- Lid over the battery bay in the nose of a survey drone. The operator opens it before and after every flight.
- Opening: 205 mm long, 156 mm wide at the back and 132 at the front, corners 12 mm. The lid must continue the curved deck, which falls from 182 to 156 mm in height toward the front.
- A ledge 5 mm wide, 1.3 mm under the surface, runs round the opening. It is interrupted for 13 mm in the middle of each end. In the middle of the left side a notch 14 mm long, 2.3 mm under the surface, reaches 2 mm past the opening's edge: a fingernail lifts the lid there.
- A sprung latch stands at each end. Its lip, 41 mm wide, overhangs the opening by 3.5 mm at deck level and slides back 4 mm against 5 to 8 N. The front one slopes 19° with the deck.
- It must close with one hand, by pressing.
- Air load at 20 m/s: about 7 N upward.
- Sun, drizzle, -20 to 45 °C. 60 a year.

Pressing it shut with one hand means that the lid itself must push both latches back. A ramp 12 mm wide hangs under each end and passes the gap in the ledge. It runs 3.4 mm, while the lip overlaps the lid's edge by 3.0 mm, so its foot starts 0.4 mm clear of the lip and its root pushes the lip off the lid's edge. The ramps are steep, 65° in front and 75° behind.

The lid has double curvature and few are needed, so it is printed in PA12 and painted like the deck. It is 1.3 mm thick, the depth of the ledge, and so lies flush. The 7 N of suction is little for that. It is printed standing on its rear edge, which keeps it from warping.

The gap all round is 0.5 mm. At the front the deck curves away under the flat lip, so a small strike 20 mm wide fills the space to 0.3 mm below it.

The part in build123d (millimetres):

```python
"""Deck hatch."""

import math
from bisect import bisect
from collections import namedtuple
from functools import cache
from itertools import accumulate
from build123d import *

PLAY = 0.3  # between the strike and the front latch's lip
SEAM_GAP = 0.5  # round hatches and covers, and between sintered faces that slide
FUSELAGE = [
    (-1047, 3, 146, 149, 152, 2, 2),
    (-1044, 8, 140, 149, 159, 2, 2),
    (-1034, 13, 135, 150, 165, 2, 2),
    (-1005, 15, 131, 149, 167, 2, 2),
    (-900, 20, 117, 141, 164, 2.1, 2.1),
    (-720, 31, 95, 128, 160, 2.2, 2.2),
    (-560, 48, 72, 114, 157, 2.6, 2.6),
    (-400, 70, 49, 103, 156, 2.9, 2.9),
    (-270, 85, 33, 96, 159, 3.2, 3.1),
    (-170, 93, 24, 94, 164, 3.4, 3.1),
    (-40, 100, 15, 96, 177, 3.6, 3.1),
    (110, 103, 8, 95, 182, 3.6, 3.1),
    (220, 100, 5, 90, 175, 3.4, 3.1),
    (300, 87, 6, 83, 161, 2.8, 2.8),
    (355, 67, 13, 79, 145, 2.5, 2.5),
    (390, 48, 28, 78, 126, 2.2, 2.2),
    (406, 34, 43, 78, 112, 2.1, 2.1),
    (413, 23, 56, 79, 102, 2, 2),
]
NOSE_END = FUSELAGE[-1][0]
SHELL = 1.3
FRONT_SEAM = 72
NOSE_WALL_X = 400.5
DECK_HATCH, DECK = [(116, -78), (321, -66), (321, 66), (116, 78)], (110, 250)  # wide enough for fingers beside the packs
HATCH_CORNER = 12
Latch = namedtuple("Latch", "x z slope heading length ramp drop")
FRONT_LATCH, REAR_LATCH = Latch(317.5, 157.5, 19, 180, 51, 65, 3.4), Latch(119.5, 182.3, 0, 0, 27, 75, 2.2)
LATCH_BITE = 3.5
RAMP_WIDTH, RAMP_RUN = 12, 3.4
FAIRING = 40  # close rows between two given ones


def block(x0, x1, y0, y1, z0, z1):
    return Solid.make_box(x1 - x0, y1 - y0, z1 - z0, Plane((x0, y0, z0)))


def mix(a, b, t):
    return [p + (q - p) * t for p, q in zip(a, b)]


@cache
def faired(rows):
    """Close rows on curves that pass through the given ones and never overshoot them."""
    steps = [math.hypot(b[0] - a[0], max(abs(q - p) for p, q in zip(a[1:5], b[1:5]))) for a, b in zip(rows, rows[1:])]
    rates = [[(q - p) / h for p, q in zip(a, b)] for a, b, h in zip(rows, rows[1:], steps)]
    slopes = [rates[0], *([2 * p * q / (p + q) if p * q > 0 else 0 for p, q in zip(a, b)] for a, b in zip(rates, rates[1:])), rates[-1]]
    fine = [[(1 + 2 * t) * (1 - t) ** 2 * a + t * (1 - t) ** 2 * h * p + t * t * (3 - 2 * t) * b + t * t * (t - 1) * h * q for a, b, p, q in zip(rows[k], rows[k + 1], slopes[k], slopes[k + 1])]
            for k, h in enumerate(steps) for t in (i / FAIRING for i in range(FAIRING))]
    return [*fine, list(rows[-1])]


def row_at(rows, x, inset=0):
    """The row at x, drawn in by a wall."""
    fine = faired(tuple(rows))
    k = min(max(bisect([r[0] for r in fine], x), 1), len(fine) - 1)
    a, b = fine[k - 1], fine[k]
    row = mix(a, b, (x - a[0]) / (b[0] - a[0]))
    for i, way in ((1, -1), (2, 1), (4, -1)):
        row[i] += way * inset * math.hypot(1, (b[i] - a[i]) / (b[0] - a[0]))
    return row


def arch(half, rise, fullness, count=16):
    """Evenly spaced points over half a superellipse."""
    turns = [k * math.pi / 400 for k in range(401)]
    fine = [(half * math.copysign(abs(math.cos(t)) ** (2 / fullness), math.cos(t)), rise * (math.sin(t) ** (2 / fullness) if 0 < k < 400 else 0)) for k, t in enumerate(turns)]
    run = [0, *accumulate(math.dist(a, b) for a, b in zip(fine, fine[1:]))]
    spots = [(bisect(run, s := run[-1] * k / count) - 1, s) for k in range(1, count)]
    return [fine[0], *(mix(fine[i], fine[i + 1], (s - run[i]) / (run[i + 1] - run[i])) for i, s in spots), fine[-1]], run[-1] / count


def hoop(x, half, low, mid, high, above, below):
    edges = []
    for rise, fullness in ((high - mid, above), (low - mid, below)):
        points, step = arch(half, rise, fullness)
        ways = [Vector(0, 0, way * math.copysign(step, rise)) for way in (1, -1)]
        edges.append(Edge.make_spline([Vector(x, y, mid + z) for y, z in points], ways, parameters=list(range(len(points))), scale=False))
    return Wire(edges)


def hull(rows, x0, x1, inset=0, step=16):
    """The smooth body through the rows from x0 to x1, or the room inside a wall."""
    fine = [row_at(rows, x0 + (x1 - x0) * k / 400, inset) for k in range(401)]
    run = [0, *accumulate(math.hypot(b[0] - a[0], 2 * max(abs(q - p) for p, q in zip(a[1:5], b[1:5]))) for a, b in zip(fine, fine[1:]))]
    count = max(round(run[-1] / step), 2)
    spots = [(bisect(run, s := run[-1] * k / count) - 1, s) for k in range(1, count)]
    places = [x0, *(fine[i][0] + (x1 - x0) / 400 * (s - run[i]) / (run[i + 1] - run[i]) for i, s in spots), x1]
    return Solid.make_loft([hoop(*row_at(rows, x, inset)) for x in places])


def hatch_prism(corners, grow, z0, z1):
    with BuildPart() as prism:
        with BuildSketch(Plane.XY.offset(z0)) as plan:
            Polygon(*corners, align=None)
            fillet(plan.vertices(), HATCH_CORNER)
            if grow:
                offset(amount=grow)
        extrude(amount=z1 - z0)
    return prism.part


def latch_place(latch):
    """The middle of the slider's lip, X toward the hatch."""
    return Pos(latch.x, 0, latch.z) * Rot(0, 0, latch.heading) * Rot(0, -latch.slope, 0)


@cache
def nose_hull(inset=0):
    return hull(FUSELAGE, FRONT_SEAM - bool(inset), NOSE_WALL_X if inset else NOSE_END, inset, step=20)


def hatch_ramp(latch):
    """Hangs under an end of the hatch, and pushes the latch's lip aside as the hatch goes down."""
    edge, root = SEAM_GAP - LATCH_BITE, -latch.drop
    foot, long = root - RAMP_RUN * math.tan(math.radians(latch.ramp)), RAMP_RUN + 5
    with BuildPart() as ramp:
        with BuildSketch(Plane.XZ):
            Polygon((edge, root + 1), (edge, root), (edge + RAMP_RUN, foot), (edge + RAMP_RUN + 2, foot), (edge + long, root + 1 + long * math.tan(math.radians(latch.slope))), align=None)
        extrude(amount=RAMP_WIDTH / 2, both=True)
    return Pos(latch.x, 0, latch.z) * Rot(0, 0, latch.heading) * ramp.part


with BuildPart() as hatch:
    add(hatch_prism(DECK_HATCH, -SEAM_GAP, *DECK))
    add(nose_hull(), mode=Mode.INTERSECT)
    add(nose_hull(SHELL), mode=Mode.SUBTRACT)
    add(latch_place(FRONT_LATCH) * block(1 - LATCH_BITE, 1, -10, 10, -1.8, -PLAY))  # strike under the front latch's lip
    add([hatch_ramp(latch) for latch in (FRONT_LATCH, REAR_LATCH)])

result = hatch.part
```
